A robot vacuum's brush roller is an ABS tube, 23 mm outside. This part closes its driven end and takes the torque from the gearbox. Measure outward from the tube's end face.

The tube's bore is 18 mm at the mouth and narrows inward at 0.55° a side. The gearbox's nose, 21.6 mm across, ends at 2.2 mm. In it turns a square socket, 6.35 mm wide, straight from 5 to 9.2 mm and flared at 10° a side from 5 mm to its mouth at 2.8 mm.

The owner tilts the roller by up to 10° to lift it out, so it must enter and leave the socket at that angle. With its guard off, the roller can also slide about 6.5 mm away from the gearbox. Torque is 0.06 N·m running and 0.25 N·m in a jam, at 1,300 rpm. Long hair winds along the tube towards the gearbox and has to be kept away. Annual need: 60,000.

Torque, tilt and hair each shape one feature. The torque goes through a 6 mm square. Its draft of 0.6° a side leaves it 5.94 to 5.90 mm wide in the socket's straight part, with 0.41 to 0.45 mm of play. In a jam it sees roughly 250 N·mm / (0.208 × 6³) = 5.6 MPa in shear, a little more with its cored centre. ABS carries that, and being the tube's own material it can be welded in.

For the tilt, the last 2 mm of the square taper at 10° a side. It ends at 9 mm, just short of the socket's floor.

For the hair, a disc 28 mm across and 2 mm thick stands over the tube's end. It overlaps the gearbox's nose by 3.2 mm all round and leaves only a 0.2 mm gap to it. With the square fully home, the disc would meet the nose at a tilt of about 1°. To reach 10°, the roller has to slide back by 10.8 × tan 10° − 0.2 = 1.7 mm, for which it has room.

A plug 6 mm long, tapered like the bore, centres the part. The plug is hollow and the square has a 2.6 mm core, so no section is thick enough to sink.

The model, in CadQuery:

```python
"""Drive end. The square's tip is crowned, so that the roller can tilt."""

import math
import cadquery as cq

WALL = 2.0
DRAFT = 0.6
LEAD = 0.3
CORE_BORE = 18
BORE_DRAFT = 0.55
DRIVE_SQUARE = 6
ROLLER_TILT = 10


def lean(height):
    return rise(height, DRAFT)


def rise(run, angle):
    return run * math.tan(math.radians(angle))


def plate(w, h, r):
    return cq.Sketch().rect(w, h).vertices().fillet(r)


def roller_end():
    """The hair shield and the plug that both ends of the roller have; z runs outward from the core's end."""
    plug = CORE_BORE / 2
    pocket = (CORE_BORE - 3.6) / 2
    return (
        cq.Workplane("XZ")
        .polyline([
            (0, 0),
            (pocket - lean(6), 0),
            (pocket, -6),
            (plug - rise(6, BORE_DRAFT), -6),
            (plug, 0),
            (14, 0),
            (14, WALL),
            (0, WALL),
        ])
        .close()
        .revolve(360, (0, 0), (0, 1))
    )


square = (
    cq.Workplane("XY", origin=(0, 0, WALL))
    .placeSketch(plate(DRIVE_SQUARE, DRIVE_SQUARE, 0.8))
    .extrude(7 - WALL, taper=DRAFT)
)

inset = lean(7 - WALL)
tip_size = DRIVE_SQUARE - 2 * inset
tip = (
    cq.Workplane("XY", origin=(0, 0, 7))
    .placeSketch(plate(tip_size, tip_size, 0.8 - inset))
    .extrude(2, taper=ROLLER_TILT)
)

# Cored hole with a lead-in
pin = (
    cq.Workplane("XZ")
    .polyline([
        (0, 0),
        (2.6 / 2 + LEAD, 0),
        (2.6 / 2, LEAD),
        (2.6 / 2 - lean(7.2 - LEAD), 7.2),
        (0, 7.2),
    ])
    .close()
    .revolve(360, (0, 0), (0, 1))
)

result = roller_end().union(square).union(tip).cut(pin)
```
